One hub is to serve both the road wheels and the idlers of a small tracked machine. All positions are from the wheel's middle plane and apply to both sides.

- Bearings: two 6204-2RS (20 x 47 x 14 mm), inner faces at 39 mm.
- Outside each, a shaft seal 26 x 47 x 7 mm, its outer face at 61 mm.
- The fixed axle is 25 mm thick between the bearings.
- Frame plates stand at 64 mm.
- A road wheel has two steel webs 2.5 mm thick with 54.2 mm bores, their inner faces at 9 mm. An idler has one steel disc instead, 12 mm thick, centred, with a 57.2 mm bore.

The idler sees 7 kN radially at peak track pull. Everything runs in mud. Yearly need: 3,600.

Webs and disc are steel and must be joined for good, so the hub is weldable S355, turned from thick tube. That wastes less metal than solid bar.

It is 122 mm long, which leaves 3 mm to each frame plate. A 57 mm collar, 18 mm long, takes the idler's disc. Its two shoulders stop the road wheel's webs at 9 mm, and beyond them the hub is 54 mm across.

Each end has a 46.98 mm seat, 22 mm deep. It holds bearing and seal with 1 mm between them for grease, and a small chamfer leads them in. The 0.02 mm press keeps the outer rings from creeping. The 43 mm bore leaves a 2 mm shoulder behind each bearing and 9 mm of room round the axle.

Only 3.5 mm of wall surrounds the seats, and welding pulls it out of round. The seats are therefore bored to size after welding. At 7 kN each bearing carries 3.5 kN.

The part in build123d (millimetres):

```python
"""Wheel hub."""

import math
from build123d import *

CUP_U = 31
CUP_DISH = 22
HUB_D, HUB_SEAT_D, HUB_BORE, HUB_U, BEARING_U = 57, 54, 43, 61, 53
WHEEL_BEARING = (20, 47, 14)
BEARING_PRESS = 0.02


def rounded(corners):
    """A face through corners (x, y) or (x, y, radius)."""
    points, ends = [Vector(*c[:2]) for c in corners], []
    for k, corner in enumerate(corners):
        here, r = points[k], corner[2] if len(corner) > 2 else 0
        back, on = (points[k - 1] - here).normalized(), (points[(k + 1) % len(points)] - here).normalized()
        half = math.radians(back.get_angle(on)) / 2
        leg = r / math.tan(half)
        ends.append((here + back * leg, here + (back + on).normalized() * (r / math.sin(half) - r), here + on * leg) if r else (here,))
    edges = []
    for end, following in zip(ends, ends[1:] + ends[:1]):
        edges += [Edge.make_three_point_arc(*end)] if len(end) == 3 else []
        edges.append(Edge.make_line(end[-1], following[0]))
    face = Face(Wire(edges))
    return face if face.normal_at().Z > 0 else -face


def turned(profile):
    """A half section (r, z), to revolve about Z."""
    return Plane.XZ * rounded(profile)


seat = WHEEL_BEARING[1] - BEARING_PRESS

collar, floor, mouth = CUP_U - CUP_DISH, BEARING_U - WHEEL_BEARING[2], WHEEL_BEARING[1] + 1
end = [(HUB_D / 2, collar), (HUB_SEAT_D / 2, collar), (HUB_SEAT_D / 2, HUB_U - 1), (HUB_SEAT_D / 2 - 1, HUB_U),
       (mouth / 2, HUB_U), (seat / 2, HUB_U - mouth + seat), (seat / 2, floor), (HUB_BORE / 2, floor)]
with BuildPart() as part:
    revolve(turned(end + [(r, -z) for r, z in end[::-1]]), Axis.Z)

result = part.part
```
